The far end of a desk is held down on two steel brackets, and there it should be tightened by hand, without a tool. The part passes up through a 6.6 mm hole in a 4.76 mm flange into an M6 insert, 15 mm long, in the desk. The hole's axis is 24 mm from an upright wall. Against that wall lies the bracket's other leg, 4.76 mm thick, which reaches 36 mm below the desk's underside. When somebody leans on a near corner, the desk pulls on one of these fixings with up to about 390 N. It is used indoors; 32 a year.

Fingers have to get at it beside a wall. The leg leaves only 14 mm next to a slim head, so the head is long instead of wide: 10 mm in diameter and 32 mm long. It ends 36.8 mm under the desk, level with the leg's lower edge, so that fingers can reach its end from below.

Fingers give roughly 0.5 N m on that diameter if it is knurled. In an M6 thread this clamps with about 400 N, hardly more than the worst pull, so the joint may just begin to open there; the thread still holds. A smooth head would miss even that: a pinch of 80 N at a friction of 0.35 turns it with only 0.28 N m, which clamps with about 230 N, 160 N less than the worst pull. So a straight knurl of 0.8 mm pitch, 0.3 mm deep, runs along the head from 2 mm under the flange to the end. The head stays 10 mm in diameter over the ridges.

The shank is 16 mm long. After the flange, 11.2 mm sits in the insert. A relief of 4.4 mm diameter and 2 mm length lets the thread run out under the head; it stays within the flange's thickness. Its 15 mm² carry 390 N at 26 MPa.

It is turned from free-cutting steel bar, since 32 a year suit a lathe.

The model, in build123d:

```python
"""Thumb screw, drawn upside down: z = 0 is the head's face that meets the flange, and the shank, which points up in use, runs toward -z."""

from build123d import *

THUMB_D, THUMB_HEAD, THUMB_L, THUMB_RELIEF = 10, 32, 16, (4.4, 2)
KNURL_COUNT, KNURL_DEPTH, KNURL_START = 39, 0.3, 2  # straight, 0.8 mm pitch; the head's face on the flange stays whole


def rounded(points):
    """A sketch through corners (u, v) or (u, v, radius)."""
    with BuildSketch() as sketch:
        Polygon(*[p[:2] for p in points], align=None)
        for u, v, *radius in points:
            if any(radius):
                fillet(sketch.vertices().sort_by_distance((u, v, 0))[0], radius[0])
    return sketch.sketch


def turned(*points):
    """A half section (radius, z), to be revolved about Z."""
    return Plane.XZ * rounded(points)


radius, (relief, relief_l) = THUMB_D / 2, THUMB_RELIEF
with BuildPart() as part:
    revolve(turned((0, -THUMB_L), (2.4, -THUMB_L), (3, 0.6 - THUMB_L), (3, -relief_l), (relief / 2, -relief_l), (relief / 2, 0), (radius, 0), (radius, THUMB_HEAD - 1),
                   (radius - 1, THUMB_HEAD), (0, THUMB_HEAD)), Axis.Z)
    with BuildSketch(Plane.XY.offset(KNURL_START)):
        with PolarLocations(radius, KNURL_COUNT, 180 / KNURL_COUNT):  # half a pitch on, clear of the cylinder's seam
            RegularPolygon(KNURL_DEPTH, 4)
    extrude(amount=THUMB_HEAD, mode=Mode.SUBTRACT)

result = part.part
```
